Cover the electronics on top of a floor robot and hold its touch display, facing a user who stands behind it. 20 a year.

X runs rearward from the frame's middle, Z up from the floor. The deck's top is at z = 90 as far as x = 28, and at z = 82 behind that, to x = 250. Fixing threads: M3 at (-84, ±52), M5 at (235, ±47). The hood must come off from above with ordinary hex keys.

Underneath, a service hatch spans x = -102 to 82, y = ±48. A computer stands at x = 84 to 171, up to z = 105 but no higher than 93 behind x = 163, and leads rise to z = 142 near x = 100. Battery wells stand from y = ±66 outward. A moving cable chain comes back to x = -117. Stay below z = 180 for the tracker's line of sight.

The display's glass is 84 x 108 x 2.5 mm, its back 68 x 98 x 12 mm. Allow for a 50 N push by hand.

Twenty hoods a year do not repay a mould, so it is printed in PA12, then filled and painted. Printing also allows a rounded nose and recessed screws in one piece.

The hood is 360 mm long and 118 mm wide, between chain and wells. Its roof at z = 160 clears the leads. Walls are 3 mm: 50 N on a 50 mm strip of roof, spanning 112 mm, gives about 19 MPa.

Behind the roof a slope of about 41 degrees faces the user. It is 103 mm long, enough for the 84 mm glass, with a 69 x 99 mm opening for the display's back.

At the nose the M3 screws stand on 3 mm seats in niches 11 mm wide, with a 6.5 mm way straight up for the key. At the tail the M5 screws clamp through solid material 11 mm high. Each flank has an opening for a separate insert.

CAD program (CadQuery, mm):

```python
"""Hood."""

import math
import cadquery as cq

CLEAR = {2.5: 2.7, 3: 3.4, 4: 4.5, 5: 5.5, 6: 6.6}
FRAME_L = 500
FRAME_Z = 20
MEMBER_W = 30
MEMBER_H = 60
AXLE_Z = FRAME_Z + MEMBER_H / 2
FRAME_TOP = FRAME_Z + MEMBER_H
END_X = (FRAME_L - MEMBER_W) / 2
FRONT_DECK_T = 10
REAR_DECK_T = 2
DECK_SPLIT, DECK_GAP = 28, 0.5
DECK_Z, REAR_Z = FRAME_TOP + FRONT_DECK_T, FRAME_TOP + REAR_DECK_T
HOOD_W, HOOD_TOP, HOOD_WALL, HOOD_EDGE_R, HOOD_TAIL, HOOD_TAIL_Z = 118, 160, 3, 2.5, 247, 93
HOOD_SLOPE = (119, 197)  # where the rear slope leaves the roof and meets the tail
HOOD_NOSE = [(-113, 34, 114, 18), (-108, 46, 126, 27), (-94, 54, 138, 33), (-68, 57, 149, 34), (-22, 59, 160, 26), (20, 59.6, 169, 6)]  # x, half width, roof, edge radius
HOOD_NOSE_SCREWS, HOOD_SEAT = [(-84, s * 52) for s in (-1, 1)], 3
NICHE_W, NICHE_Z, NICHE_LEAN = 11, 104, 25  # over each nose screw; its back leans out from this height
NICHE_WAY = 6.5  # a narrow way runs on straight up, for screw and driver
HOOD_TAIL_SCREWS = [(END_X, s * 47) for s in (-1, 1)]
INSERT = [(DECK_SPLIT + DECK_GAP, REAR_Z), (110, REAR_Z), (110, 100), (46, 117), (DECK_SPLIT + DECK_GAP, 107)]
SLOPE_ANGLE = math.degrees(math.atan2(HOOD_TOP - HOOD_TAIL_Z, HOOD_SLOPE[1] - HOOD_SLOPE[0]))
DISPLAY_BACK = (68, 98, 12)
DISPLAY_PLAY = 1


def panel(x, half, roof, radius):
    """A rounded section across the hood, from the axles up to the roof."""
    face = cq.Face.makePlane(roof - AXLE_Z, 2 * half)
    face = face.fillet2D(radius, face.Vertices()).clean()
    return face.moved(cq.Plane.named("YZ", (x, 0, (AXLE_Z + roof) / 2)).location)


def drilled(points, z, d, depth):
    return cq.Workplane(origin=(0, 0, z)).pushPoints(points).circle(d / 2).extrude(-depth)


def even(rows, count):
    """Rows at even steps, on curves that pass through the given ones and never overshoot them."""
    steps = [math.dist(a[:3], b[:3]) for a, b in zip(rows, rows[1:])]
    rates = [[(v - u) / h for u, v in zip(a, b)] for a, b, h in zip(rows, rows[1:], steps)]
    slopes = [rates[0], *([2 * p * q / (p + q) if p * q > 0 else 0 for p, q in zip(a, b)] for a, b in zip(rates, rates[1:])), rates[-1]]
    out = []
    for i in range(count):
        s, k = i * sum(steps) / (count - 1), 0
        while k < len(steps) - 1 and s > steps[k]:
            s, k = s - steps[k], k + 1
        t, h = s / steps[k], steps[k]
        out.append([(1 + 2 * t) * (1 - t) ** 2 * a + t * (1 - t) ** 2 * h * p + t * t * (3 - 2 * t) * b + t * t * (t - 1) * h * q
                    for a, b, p, q in zip(rows[k], rows[k + 1], slopes[k], slopes[k + 1])])
    return out


def hood_body(wall):
    """The hood's outside, or with a wall the room within: a lofted nose, trimmed to the side view."""
    slope = wall * math.tan(math.radians(SLOPE_ANGLE / 2))
    tail, low = HOOD_TAIL - 7 * wall, REAR_Z - wall
    side = [(-FRAME_L / 2, low), (tail, low), (tail, HOOD_TAIL_Z - wall), (HOOD_SLOPE[1] - slope, HOOD_TAIL_Z - wall),
            (HOOD_SLOPE[0] - slope, HOOD_TOP - wall), (-FRAME_L / 2, HOOD_TOP - wall)]
    prism = (
        cq.Workplane("XZ", origin=(0, HOOD_W / 2 - wall, 0))
        .polyline(side).close()
        .extrude(HOOD_W - 2 * wall)
        .edges("|Y")
        .filter(lambda e: HOOD_SLOPE[0] - 5 < e.Center().x < HOOD_SLOPE[1] + 5)
        .fillet(12)
    )
    if not wall:
        prism = (
            prism.edges("(not |Y) or >X")
            .filter(lambda e: e.Center().z > low + 1 and e.Center().x > 1 - FRAME_L / 2)
            .fillet(HOOD_EDGE_R)
        )
    rows = [(x + wall * max(0, 1 - k / 4), half - wall, roof - wall, r - wall) for k, (x, half, roof, r) in enumerate(HOOD_NOSE)]
    sections = [panel(*row) for row in even(rows, 20)]
    nose = cq.Solid.makeLoft([section.outerWire() for section in sections])
    rear = cq.Solid.extrudeLinear(sections[-1], cq.Vector(FRAME_L, 0, 0))
    return cq.Workplane(obj=nose).union(cq.Workplane(obj=rear)).intersect(prism)


def hood_niches(width, floor):
    """The rooms over the nose screws, open to the flanks."""
    niches = cq.Workplane()
    rise, lean = HOOD_TOP - NICHE_Z, math.radians(NICHE_LEAN)
    way = width + NICHE_WAY - NICHE_W
    for (x, y), s in zip(HOOD_NOSE_SCREWS, (-1, 1)):
        centre = (x, y + s * NICHE_W / 2, NICHE_Z)
        slot = cq.Workplane(origin=centre).slot2D(NICHE_W + width, width, 90)
        back = cq.Solid.extrudeLinear(slot.val(), [], cq.Vector(0, s * rise * math.sin(lean), rise * math.cos(lean)))
        niches = (
            niches.union(slot.extrude(floor - NICHE_Z))
            .union(cq.Workplane(obj=back))
            .union(cq.Workplane(origin=centre).slot2D(NICHE_W + way, way, 90).extrude(rise))
        )
    return niches


DISPLAY_PLACE = cq.Location((sum(HOOD_SLOPE) / 2, 0, (HOOD_TOP + HOOD_TAIL_Z) / 2), (0, 1, 0), SLOPE_ANGLE)


def make_hood():
    """Drawn in its place on the robot."""
    outside, room = hood_body(0), hood_body(HOOD_WALL)
    niches, bosses = hood_niches(NICHE_W, DECK_Z + HOOD_SEAT), hood_niches(NICHE_W + 2 * HOOD_WALL, 0)
    hollow = room.cut(bosses)
    deck = cq.Workplane(origin=(-FRAME_L / 2, -HOOD_W, 0)).box(
        FRAME_L / 2 + DECK_SPLIT + DECK_GAP, 2 * HOOD_W, DECK_Z, centered=False
    )
    opening = cq.Workplane("XZ").polyline(INSERT).close().extrude(HOOD_W, both=True)
    display = cq.Workplane(cq.Plane(DISPLAY_PLACE)).box(
        DISPLAY_BACK[0] + DISPLAY_PLAY, DISPLAY_BACK[1] + DISPLAY_PLAY, 4 * HOOD_WALL
    )
    return (
        outside.cut(hollow)
        .cut(deck)
        .cut(opening)
        .cut(display)
        .cut(niches)
        .cut(drilled(HOOD_NOSE_SCREWS, DECK_Z + HOOD_SEAT, CLEAR[3], HOOD_SEAT))
        .cut(drilled(HOOD_TAIL_SCREWS, HOOD_TAIL_Z, CLEAR[5], HOOD_TAIL_Z - REAR_Z))
    )


result = make_hood()
```
